This part carries the battery of a small toy quadcopter into its tail and lets a child's fingers lock it there and draw it out again. The 8 g pouch cell is 20 mm wide, 31.5 long and 7 thick with 2.1 mm rounded long edges; its last 4.5 mm is a protection board 17.5 mm wide that starts 1 mm above the cell's underside, leads leave at the rear, a 1 mm pad goes before its nose, and double-sided tape holds it down on the tray's floor. Measured from two stop ribs at the front and from the rails below, the bay is 21 mm wide and 8.7 high, with its mouth's lower corners cut off by 1 mm at 45° and the mouth open above over the middle 12 mm, a 1 mm sill ends it with its inner face 33.2 mm back, and a circuit board lies 9.6 mm above the rails, with pins within 1.5 mm of the centre line reaching down to 9.1 mm.

The cell must never be squeezed, so only the tray touches the bay, with 0.2 mm a side. ABS suits the spring latch, and all features draw up or down, so the mould needs no slides.

The tray is 20.6 mm wide: 0.7 mm kerbs tuck under the cell's rounded edges instead of standing beside it. A full nose wall takes the cell's push. Two horns on it run just under the circuit board, beside the pins, and keep the nose from lifting.

A leaf in the 1 mm floor, 5 mm wide and 10.2 long, has a 0.7 mm barb that clicks behind the sill. The barb is 8.1 mm from the root, so passing the sill strains the leaf by 1.5 × 1 × 0.7 / 8.1² = 1.6%. A button under the leaf lifts the barb with roughly 5 N, and the tip rises into the gap below the protection board. The grip's cheeks flare outward for the fingers, and a bar stiffens the leaf's root.

The model, in build123d:

```python
"""Battery tray. The cell lies on z = 0, 1 mm above the rails; the stop ribs' faces are at y = -9.45, and +y points out of the tail. The grip stands out behind the tail, and the leads leave between the two back walls."""

import math
from build123d import *

WALL = 1.0
DRAFT = 1.5
TAIL_Y = 25
TAIL_RAKE = 3
BOARD_T = 0.8
CAMERA_BOARD_Z = -5.4
BATTERY, GUARD_L = (20, 31.5, 7), 4.5
TRAY_T, TRAY_WALL, TRAY_HALF, BAY_PLAY = 1.0, 1.2, 10.3, 0.2
SWELL = 0.7  # room over the cell, at the roof of the bay's mouth
TRAY_Z = CAMERA_BOARD_Z + BOARD_T + BAY_PLAY
BATTERY_Z = TRAY_Z + TRAY_T
BAY_ROOF = BATTERY_Z + BATTERY[2] + SWELL
PIN_OUT = 0.5
FLIGHT_BOARD_Z = BAY_ROOF + 0.4 + PIN_OUT
POST_PEG_Y = -9
STOP_Y = POST_PEG_Y - 1
STOP_T = 1.1
TRAY_Y = STOP_Y + STOP_T / 2 + BAY_PLAY
PAD = (17, 6, 1)
BATTERY_Y = TRAY_Y + TRAY_WALL + PAD[2] + BATTERY[1] / 2
GRIP_W, GRIP_H, GRIP_END_Y = 15, 3.5, 33
LEAF_W, LEAF_Y, LEAF_GAP, LEAF_BARB = 5, (21.6, GRIP_END_Y - TRAY_WALL), 1, 0.7
BUTTON_Y, BUTTON_H = (25.2, 28.5), 0.9
HORN_X = 4.3  # two horns on the tray's nose run under the flight board, beside the socket's pins


def lean(height, angle=DRAFT):
    return height * math.tan(math.radians(angle))


def both_sides(half):
    """A closed outline from its +x half."""
    return [*half, *[(-x, y) for x, y in reversed(half) if x]]


nose, back, high = TRAY_Y + TRAY_WALL, BATTERY_Y + BATTERY[1] / 2 + BAY_PLAY, BAY_ROOF - BAY_PLAY - BATTERY_Z
cheek, grip, gap, (tip, root) = TRAY_HALF - TRAY_WALL, GRIP_W / 2, LEAF_W / 2 + LEAF_GAP, LEAF_Y
catch = TAIL_Y - WALL + lean(TRAY_Z - LEAF_BARB, TAIL_RAKE) - 0.05
front = [(TRAY_HALF - 0.8, TRAY_Y), (TRAY_HALF, TRAY_Y + 0.8)]
handle = [(grip, back + TRAY_WALL), (grip, GRIP_END_Y - 2.5), (grip + 0.8, GRIP_END_Y - 1.2), (grip + 0.8, GRIP_END_Y)]
with BuildPart() as tray:
    with BuildSketch():
        Polygon(*both_sides([*front, (TRAY_HALF, back + TRAY_WALL), *handle]), align=None)
    extrude(amount=-TRAY_T)
    chamfer(tray.edges().group_by(Axis.Z)[0].sort_by(Axis.Y)[0], 0.4)
    with BuildSketch(Plane.XZ):  # its lower edges clear the cut corners of the bay's mouth
        Polygon((TRAY_HALF, 0), (TRAY_HALF - TRAY_T, -TRAY_T), (TRAY_HALF, -TRAY_T), align=None)
        mirror(about=Plane.YZ)
    extrude(amount=GRIP_END_Y, both=True, mode=Mode.SUBTRACT)
    with BuildSketch(Plane.XZ.offset(-TRAY_Y - 0.8)):  # a kerb on each side of the cell
        Polygon((cheek - 0.3, 0), (TRAY_HALF, 0), (TRAY_HALF - 0.05, 0.7), (cheek + 0.5, 0.7), align=None)
        mirror(about=Plane.YZ)
    extrude(amount=TRAY_Y - back)
    with BuildSketch():  # the nose wall, and two corners round the guard
        Polygon(*both_sides([*front, (TRAY_HALF, nose)]), align=None)
        Polygon((cheek, back - GUARD_L), (TRAY_HALF, back - GUARD_L), (TRAY_HALF, back + TRAY_WALL), (gap, back + TRAY_WALL),
                (gap, back), (cheek, back), align=None)
        mirror(about=Plane.YZ)
    extrude(amount=high, taper=0.5)
    with BuildSketch(Plane.XY.offset(high)):
        with Locations(*both_sides([(HORN_X, (TRAY_Y + nose) / 2)])):
            Rectangle(2, TRAY_WALL - 0.15)
    extrude(amount=FLIGHT_BOARD_Z - BAY_ROOF, taper=0.5)
    with BuildSketch():  # the grip's two flared cheeks
        Polygon((grip, back + WALL / 2), *handle[1:], (grip - TRAY_WALL, GRIP_END_Y), (grip - TRAY_WALL, back + WALL / 2), align=None)
        mirror(about=Plane.YZ)
    extrude(amount=GRIP_H, taper=0.6)
    with BuildSketch():  # a bar that stiffens the leaf's root
        with Locations((0, GRIP_END_Y)):
            Rectangle(GRIP_W, TRAY_WALL, align=(Align.CENTER, Align.MAX))
    extrude(amount=GRIP_H / 2, taper=0.6)
    with BuildSketch():  # the leaf is cut free on three sides
        Polygon(*both_sides([(gap, tip - LEAF_GAP), (gap, root), (LEAF_W / 2, root), (LEAF_W / 2, tip)]), align=None)
    extrude(amount=TRAY_T, dir=(0, 0, -1), mode=Mode.SUBTRACT)
    with BuildSketch(Plane.YZ.shift_origin((0, 0, -TRAY_T))):  # its barb and its button
        Polygon((tip, 0), (catch - 0.5, -LEAF_BARB), (catch, -LEAF_BARB), (catch, 0), align=None)
        Polygon((BUTTON_Y[0], 0), (BUTTON_Y[0] + 0.2, -BUTTON_H), (BUTTON_Y[0] + 1.4, -BUTTON_H), (BUTTON_Y[1], 0), align=None)
    extrude(amount=LEAF_W / 2, both=True)

result = tray.part
```
